- Each robot wrist has two of these, 1,200 a year: one takes a belt pulley, the other drives a reducer, and both carry a mitre gear.
- Datum: the wrist centre, along the shaft.
- Gear: 10 mm bore from about 12 to 28 mm, 3 × 3 × 10 mm key. A 0.5 mm shim behind its back face sets the mesh.
- Bearings: two, 15 × 28 × 7 mm, starting at 31 and 54 mm, with a 16 mm spacer between their inner rings. The rings must be clamped.
- Driven or driving hub: 14 mm bore from 61 to at least 88.5 mm, 5 × 5 × 16 mm key.
- 1.9 N m peak at 3,000 rpm; belt pull about 200 N at 83 mm.

One shaft serves both places because pulley and reducer hub have the same bore and start at the same point.

The diameters step down from a collar of 18 mm, between 28.5 and 31 mm. Its inner face backs the gear's shim and its outer face the first bearing. Beyond it come 15 mm for the bearings and 14 mm for the hub. The 15 mm seat ends at 60.5 mm, half a millimetre short of the second bearing's face. An M5 screw in the shaft's end therefore pulls the hub against the inner ring and clamps the whole stack to the collar.

Stresses are low. Belt pull stresses the shaft most where the hub's keyseat begins: 200 N × 19 mm on the 11 mm left there gives about 29 MPa. Torque gives some 18 MPa in the 10 mm end, counted on the 8.2 mm left under its keyseat.

The shaft is turned from 42CrMo4 bar, the two keyseats are milled and the surface is blackened.

The model, in CadQuery:

```python
"""Bevel shaft."""

import cadquery as cq

LEAD_IN = 0.5
BELT_FLOOR = 58
BEVEL_BACK = 28
BEVEL_BORE = 10
BEVEL_SCREW = 23
BEVEL_BEARINGS = (31, 54)
BEVEL_SHIM = (10, 16, 0.5)
GEAR_KEY = (10, 3, 3)
MOTOR_SHAFT, MOTOR_REACH = 14, 30

PITCH = 0.8         # M5
TAP_DRILL = 4.2
POINT = 0.3     # height of a drill's point, in diameters

BORE_6902, W_6902 = 15, 7
SHAFT_SHOULDER, SHAFT_END = BEVEL_BEARINGS[1] + W_6902, BELT_FLOOR + MOTOR_REACH
SHAFT_COLLAR = BEVEL_BACK + BEVEL_SHIM[2]     # the shim behind each gear is chosen to set the mesh
BEVEL_SHAFT = [(0, 12), (BEVEL_BORE / 2 - 0.01, 12), (BEVEL_BORE / 2 - 0.01, SHAFT_COLLAR), (9, SHAFT_COLLAR), (9, BEVEL_BEARINGS[0]),
               (BORE_6902 / 2, BEVEL_BEARINGS[0]), (BORE_6902 / 2, SHAFT_SHOULDER - 0.8), (BORE_6902 / 2 - 0.3, SHAFT_SHOULDER - 0.5),
               (MOTOR_SHAFT / 2 - 0.01, SHAFT_SHOULDER - 0.5), (MOTOR_SHAFT / 2 - 0.01, SHAFT_END), (0, SHAFT_END)]
SHAFT_KEY = (16, 5, 5)

# end screw
SCREW, SCREW_DEPTH = 5, 10.5
DRILLED = SCREW_DEPTH + 2 * PITCH     # how deep the drill's full diameter goes
end_hole = (
    cq.Workplane("XZ", origin=(0, 0, SHAFT_END))
    .polyline([(0, 0), (SCREW / 2, 0), (SCREW / 2, -SCREW_DEPTH), (TAP_DRILL / 2, -SCREW_DEPTH),
               (TAP_DRILL / 2, -DRILLED), (0, -DRILLED - POINT * TAP_DRILL)])
    .close()
    .revolve(360, (0, 0, 0), (0, 1, 0))
)

# keyseat
keyseat = (
    cq.Workplane("YZ", origin=(MOTOR_SHAFT / 2, 0, SHAFT_SHOULDER + 11))
    .slot2D(SHAFT_KEY[0], SHAFT_KEY[1], 90)
    .extrude(-3)
)

# keyseat of the gear
gear_keyseat = (
    cq.Workplane("YZ", origin=(BEVEL_BORE / 2, 0, BEVEL_SCREW - 2))
    .slot2D(GEAR_KEY[0], GEAR_KEY[1], 90)
    .extrude(-1.8)
)

shaft = (
    cq.Workplane("XZ")
    .polyline(BEVEL_SHAFT)
    .close()
    .revolve(360, (0, 0, 0), (0, 1, 0))
    .faces("<Z or >Z")
    .edges()
    .chamfer(LEAD_IN)
    .cut(keyseat)
    .cut(gear_keyseat)
    .cut(end_hole)
)

result = shaft
```
